The last link of a robotic finger gives the fingertip its shape under a soft skin, and both lines that move the finger end in it.

Datum: its pin, parallel to y; z runs to the tip, x to the palm side.
- The neighbour's cheeks stand 5 mm apart and reach 2.8 mm round the pin. Beyond that round their ends slope outward, and meet a face 3 mm from the pin at both ends of the travel: at x = -4.6 at 0°, and at x = 2.8 at 60°, measured on this link. Their slot's floor is 3.8 mm from the pin. The pin is up to 1.15 mm thick, and this link turns on it.
- Travel is 0 to 60° toward +x, with a stop at each end that bears 0.1 N m.
- The lines are 0.3 mm nylon at x = ±3.4. Each ends in a crimp sleeve, 2 mm across and 1.5 mm long, with a 0.9 mm knot behind it. Pull: up to 17 N. Lines must be renewable once the skin is off.
- The skin's outside ends 19.5 mm from the pin; leave at least 1 mm for the skin.
- The tip presses with 0.35 N.

Quantity: 20 a year.

Both lines end in side pockets that lie open once the skin is off. Each is 2.4 mm wide and 3 mm high, enough for the 1.5 mm sleeve and the knot. The sleeve bears on the pocket's floor round a 1 mm channel. Even if its edge is chamfered by 0.1 mm, 17 N on 1.8 mm² is under 10 MPa. The palm pocket starts 7 mm from the pin. The back one starts at 4.3 mm, which keeps it below the nail.

A 4.6 mm tongue fits the 5 mm slot and turns on its pin in a drilled 1.2 mm hole. Shoulders 3 mm from the pin stop the neighbour's cheeks. On the palm side they fall away at 45° to leave room for the skin's fold.

The body is 10.5 mm round and curves over to the tip 18 mm from the pin, which leaves 1.5 mm for the skin. A flat on the back has a shallow recess in the shape of a nail.

It is resin printed, upright, so that no support marks the pad.

The model, in build123d:

```python
"""Tip link."""

import functools
import math
from build123d import *

BONE_D = 10.5
TIP_LENGTH = 18
FULL_BEND = 60  # from the stop on the back to the stop on the palm side
SHOULDER, SLOT_FLOOR = 3, 3.8  # from the pivot
TONGUE_W, TONGUE_R = 4.6, 3.4
HINGE_GAP, HINGE_LEAD_IN, HINGE_RIM_R = 0.2, 0.3, 0.2
TONGUE_HOLE_D = 1.2
PIN_LEAD_IN = 0.15
STOP_X = 2.8
CHANNEL_D, CHANNEL_X = 1, 3.4  # wire channels on the back and the palm side
CHANNEL_FLARE, FLARE_DEPTH, FLARE_R = 0.4, 1.5, 3  # their mouths are trumpets
MOUTH_Z = 4.6  # from a pivot to the bending wire's mouths
TRACK_W, TRACK_R = 0.8, 3  # the stretching wire rolls over each tongue in this track
PAD_START, PAD_LEAN = 6, 0.8  # the pad shrinks toward the nail
NAIL_START, NAIL_X = 8, -4
NAIL_W, NAIL_L, NAIL_DEPTH, NAIL_RIM = 5, 7.5, 0.3, 0.5  # the nail is sunk into its flat
POCKET_W, POCKET_H = 2.4, 3  # each wire ends in a pocket of the tip link, which is open once the skin is rolled off
POCKETS = [(CHANNEL_X, 7), (-CHANNEL_X, 4.3)]
DOWN = (Align.CENTER, Align.CENTER, Align.MAX)


def knuckle_outline(radius, first, last):
    """A link's end from the side: square on the back, round under the pivot, slanted on the palm side."""
    with BuildSketch(Plane.XZ) as outline:
        with BuildLine():
            nose = CenterArc((0, 0), radius, first - 90, last - first)
            back = PolarLine(nose @ 0, BONE_D, first + 180)
            slant = PolarLine(nose @ 1, BONE_D, last)
            Polyline(slant @ 1, ((back @ 1).X, (slant @ 1).Y), back @ 1)
        make_face()
    return outline.sketch


def channel_mouth():
    """The flare of a wire channel that runs up from the origin."""
    with BuildPart() as mouth:
        with BuildSketch(Plane.XZ):
            with BuildLine():
                flare = RadiusArc((CHANNEL_D / 2 + CHANNEL_FLARE, 0), (CHANNEL_D / 2, FLARE_DEPTH), FLARE_R)
                Polyline(flare @ 1, (0, FLARE_DEPTH), (0, 0), flare @ 0)
            make_face()
        revolve(axis=Axis.Z)
    return mouth.part


def pin_hole(d, width):
    """A hole across a link of that width, with a lead-in at both ends."""
    flare = d / 2 + PIN_LEAD_IN + HINGE_GAP
    with BuildPart() as hole:
        with BuildSketch():
            Polygon((0, 0), (d / 2, 0), (d / 2, width / 2 - PIN_LEAD_IN), (flare, width / 2 + HINGE_GAP), (0, width / 2 + HINGE_GAP), align=None)
            mirror(about=Plane.XZ)
        revolve(axis=Axis.Y)
    return hole.part


def palm_relief(x, z):
    """What is cut from a link's lower end beyond x, rising at 45 degrees from z: room for the skin's fold, and the bending wire's mouth."""
    reach = BONE_D / 2 + HINGE_GAP
    with BuildPart() as relief:
        with BuildSketch(Plane.XZ):
            Polygon((x, z), (x, -reach), (reach, -reach), (reach, z + reach - x), align=None)
        extrude(amount=reach, both=True)
        with BuildSketch(Plane.XY.offset(MOUTH_Z)):
            with Locations((CHANNEL_X + BONE_D / 8, 0)):
                SlotCenterToCenter(BONE_D / 4, CHANNEL_D + 2 * CHANNEL_FLARE)
        extrude(amount=-BONE_D)
        with Locations((CHANNEL_X, 0, MOUTH_Z)):
            add(channel_mouth())
    return relief.part


@functools.cache
def tongue_cut():
    """What is cut from a link's lower end to leave a tongue, slit on the palm side for the bending wire and grooved for the stretching wire."""
    outline = knuckle_outline(TONGUE_R, 0, FULL_BEND)
    with BuildPart() as tongue:
        extrude(outline, amount=TONGUE_W / 2, both=True)
        chamfer([e for f in tongue.faces().filter_by(Axis.Y) for e in f.edges()], HINGE_LEAD_IN)
    with BuildPart() as cut:
        with Locations((0, 0, SHOULDER)):
            Box(BONE_D + 2, BONE_D + 2, BONE_D, align=DOWN)
        add(tongue.part, mode=Mode.SUBTRACT)
        add(palm_relief(STOP_X, SHOULDER))
        with BuildSketch(Plane.XZ):
            Rectangle(2 * CHANNEL_X, BONE_D / 2, align=(Align.CENTER, Align.MAX))
            Circle(TRACK_R, mode=Mode.SUBTRACT)
        extrude(amount=TRACK_W / 2, both=True)
        add(pin_hole(TONGUE_HOLE_D, TONGUE_W))
    return cut.part


def hinge_rims(link, pivots):
    """The edges where a hinge's cuts break out of the round body. They are rounded, so that they don't cut the skin."""

    def is_rim(edge):
        points = [edge @ t for t in (0, 0.3, 0.7, 1)]
        on_body = all(math.isclose(math.hypot(p.X, p.Y), BONE_D / 2, abs_tol=1e-3) for p in points)
        at_hinge = any(all(abs(p.Z - z) < PAD_START - 0.1 for p in points) for z in pivots)
        return on_body and at_hinge and any(abs(p.Y) > 1e-4 for p in points)

    return link.edges().filter_by(is_rim)


@functools.cache
def tip_bone(overhang):
    """The body of the tip link: a round neck, a pad that curves over to the back, and a flat for the nail."""
    with BuildPart() as body:
        for angle in range(0, 91, 12):
            r = BONE_D / 2 * math.cos(math.radians(angle))
            with BuildSketch(Plane.XY.offset(PAD_START + (TIP_LENGTH - PAD_START) * math.sin(math.radians(angle)))):
                with Locations((-PAD_LEAN * (BONE_D / 2 - r), 0)):
                    Circle(r)
        loft()
        with Locations((0, 0, PAD_START)):
            Cylinder(BONE_D / 2, PAD_START + overhang, align=DOWN)
        with BuildSketch(Plane.XZ):
            Polygon((-BONE_D, NAIL_START - BONE_D - NAIL_X), (NAIL_X, NAIL_START), (NAIL_X, TIP_LENGTH + 1), (-BONE_D, TIP_LENGTH + 1), align=None)
        extrude(amount=BONE_D, both=True, mode=Mode.SUBTRACT)
    return body.part


with BuildPart() as link:
    add(tip_bone(SLOT_FLOOR))
    add(tongue_cut(), mode=Mode.SUBTRACT)
    fillet(hinge_rims(link, [0]), HINGE_RIM_R)
    for x, z in POCKETS:
        with Locations((x, 0, z)):
            Cylinder(CHANNEL_D / 2, z + SLOT_FLOOR, align=DOWN, mode=Mode.SUBTRACT)
        with BuildSketch(Plane.XY.offset(z)):
            with Locations((1.5 * x, 0)):
                SlotCenterToCenter(CHANNEL_X, POCKET_W)
        extrude(amount=POCKET_H, mode=Mode.SUBTRACT)
    with BuildSketch(Plane.YZ.offset(NAIL_X)):
        with Locations((0, NAIL_START + NAIL_RIM)):
            Ellipse(NAIL_W / 2, NAIL_L)
            Rectangle(NAIL_W, NAIL_L, align=(Align.CENTER, Align.MIN), mode=Mode.INTERSECT)
    extrude(amount=NAIL_DEPTH, mode=Mode.SUBTRACT)

result = link.part
```
